This shaft carries the steered rear wheels of a 620 kg walk-behind machine and links them to the tiller. Heights are from its joint with the wheel fork, whose 15 mm top plate has a 60 mm pilot hole and six M10 screws on a 100 mm circle. Two 32008 taper roller bearings (40 × 68 × 19) lie at 27.5 to 46.5 mm and at 101.5 to 120.5 mm in a fixed sleeve that starts at 18.5 mm; a seal with a 50 mm lip runs just below the lower one. A KM8 nut sets the bearings from above. The tiller's hub, with a 30 mm bore, sits on the shaft from 134 mm up and is cross-bolted with M10 at 162 mm. In the worst case one wheel, 150 mm off the axis, carries the whole machine, and the operator pulls 300 N at 794 mm above the hub's lower face.

Bending at the lower bearing decides the material. One wheel with all the weight gives 6.1 kN × 0.15 m = 915 N·m, or 146 MPa in the 40 mm seat. Heat-treated 42CrMo4 takes that with room to spare, and needs no hardening after turning.

Everything is turned from one bar: a 59.6 mm pilot, a 124 × 16 mm flange with six tapped holes, the 50 mm seal land, the bearing seats and the M40 × 1.5 thread. The land's shoulder takes the lower bearing's thrust, and the nut sets the play of both. The seats are 0.02 mm over size for a light press.

Above the thread the shaft steps down to 30 mm, so the bearings and the nut pass over it. This tail is 48 mm long. The operator's pull gives 238 N·m at its root, or 90 MPa. A 10.1 mm cross hole takes the bolt.

CAD program (OpenSCAD, mm):

```openscad
// Steering spindle.

$fn = 192;

M10 = 10;
FLANGE_D = 124;
FLANGE_T = 16;
FLANGE_PCD = 100;
SPIGOT = 60;
SPIGOT_L = 12;
SPIGOT_PLAY = 0.4;
SEAT = 40;
BEARING_T = 19;
SEAL_LAND = 50;
SEAT_FIT = 0.02;
SHOULDER_Z = 46.5;
LONG_SPREAD = 55;
NUT_END = 13.5;
TAIL_D = 30;
TAIL_L = 48;
TAIL_HOLE = 28;
BOLT_FIT = 10.1;
eps = 0.1;

function nut_z(spread) = SHOULDER_Z + spread + BEARING_T;

spread = LONG_SPREAD;

pilot = (SPIGOT - SPIGOT_PLAY) / 2;
flange = FLANGE_D / 2;
land = SEAL_LAND / 2;
seat = SEAT / 2;
shoulder = SHOULDER_Z - BEARING_T;
end = nut_z(spread) + NUT_END;
stub = TAIL_D / 2 - 0.02;
tight = (SEAT + SEAT_FIT) / 2;

module shaft() {
    rotate_extrude()
        polygon([
            // spigot
            [0, -SPIGOT_L],
            [pilot - 1, -SPIGOT_L],
            [pilot, 1 - SPIGOT_L],
            [pilot, 0],
            // flange
            [flange - 0.5, 0],
            [flange, 0.5],
            [flange, FLANGE_T - 0.5],
            [flange - 0.5, FLANGE_T],
            // seal land
            [land, FLANGE_T],
            [land, shoulder - 1],
            [land - 0.5, shoulder],
            // bearing seat and thread
            [tight, shoulder],
            [tight, nut_z(spread) - 4],
            [seat, nut_z(spread) - 3],
            [seat, end - 1],
            [seat - 1, end],
            // tail
            [stub, end],
            [stub, end + TAIL_L - 1],
            [stub - 1, end + TAIL_L],
            [0, end + TAIL_L]
        ]);
}

module flange_holes() {
    for (k = [0 : 5])
        rotate([0, 0, 60 * k])
            translate([FLANGE_PCD / 2, 0, -eps])
                cylinder(d = M10, h = FLANGE_T + 2 * eps);
}

module tail_hole() {
    translate([0, 0, end + TAIL_HOLE])
        rotate([90, 0, 0])
            cylinder(d = BOLT_FIT, h = TAIL_D + 2 * eps, center = true);
}

difference() {
    shaft();
    flange_holes();
    tail_hole();
}
```
